A 0.5 mm thick flexure link carries the weighing force in a precision balance, at worst 13 N: 11 N on the overloaded pan and the weight of the pan and its carrier. Each of its ends is 14 mm wide and 8 mm high, with two M3 screws 7 mm apart on the middle line, and needs its clamping force spread beyond the 5.6 mm screw heads. At the lower end one clamp lies under the heads. At the upper end there is one on each side of the link, because the lever's face must stay 1 mm away from it: a hinge only 0.08 mm thick begins 0.5 mm below that end and has to move freely beside the lever. A strong magnet sits close by, so nothing magnetic may ride on the lever. Three per balance makes 9,000 a year.

The same flat plate does all three jobs. It is 14 x 8 mm, the outline of the link's end, so the grip stops at a straight edge just short of the hinge and the bending stays in the hinge.

At 1 mm thick, the plate between link and lever is also the spacer that keeps the two apart. Aluminium 5052 is non-magnetic and adds little mass to the lever.

The two 3.4 mm holes leave 1.8 mm of metal at the ends and 2.3 mm above and below. With 1 mm corners and a symmetrical outline, it can't be fitted the wrong way round. Laser cutting from sheet needs no press tool, and tumbling takes off the burrs that would mark the flexure.

CAD program (build123d, mm):

```python
"""Link clamp."""

from build123d import *

SHEET = 1
CLEAR_M3 = 3.4
LINK_X = 7
LINK_SCREW_X = 3.5
STRIP_END = 4
ADD = Mode.ADD
CUT = Mode.SUBTRACT


def rect(u0, u1, v0, v1, r=0):
    return [(u0, v0, r), (u1, v0, r), (u1, v1, r), (u0, v1, r)]


def both(half):
    """The symmetric outline of a right half."""
    return half + [(-u, *rest) for u, *rest in reversed(half)]


def outline(corners, inset=0):
    """A sketch through corners (u, v) or (u, v, radius)."""
    with BuildSketch() as sketch:
        with BuildLine():
            Polyline(*[c[:2] for c in corners], close=True)
        make_face()
        for u, v, r in (c for c in corners if len(c) == 3 and c[2]):
            fillet(sketch.vertices().sort_by_distance((u, v, 0))[0], r)
        if inset:
            offset(amount=-inset, kind=Kind.INTERSECTION)
    return sketch.sketch


def pad(plane, shape, depth, draft=0, mode=ADD):
    """Extrudes corners or a sketch from a plane; the draft narrows it on its way."""
    for face in (outline(shape) if isinstance(shape, list) else shape).faces():
        solid = Solid.extrude(face, (0, 0, depth))
        if draft:
            flanks = solid.faces().filter_by(Plane.XY, reverse=True)
            solid = solid.draft(flanks, Plane.XY, draft if depth > 0 else -draft)
        add(plane * solid, mode=mode)


def bosses(plane, places, d, depth, draft=0, mode=ADD):
    with BuildSketch() as circles:
        with Locations(*places):
            Circle(d / 2)
    pad(plane, circles.sketch, depth, draft, mode)


def holes(plane, places, d, depth, draft=0):
    bosses(plane, places, d, depth, draft, CUT)


def link_screws(z):
    return both([(LINK_SCREW_X, z)])


corners = rect(-LINK_X, LINK_X, -STRIP_END, STRIP_END, 1)
t = SHEET
bores = [(link_screws(0), CLEAR_M3)]

with BuildPart() as piece:
    pad(Plane.XY, corners, t)
    for places, d in bores:
        holes(Plane.XY, places, d, t)

result = piece.part
```
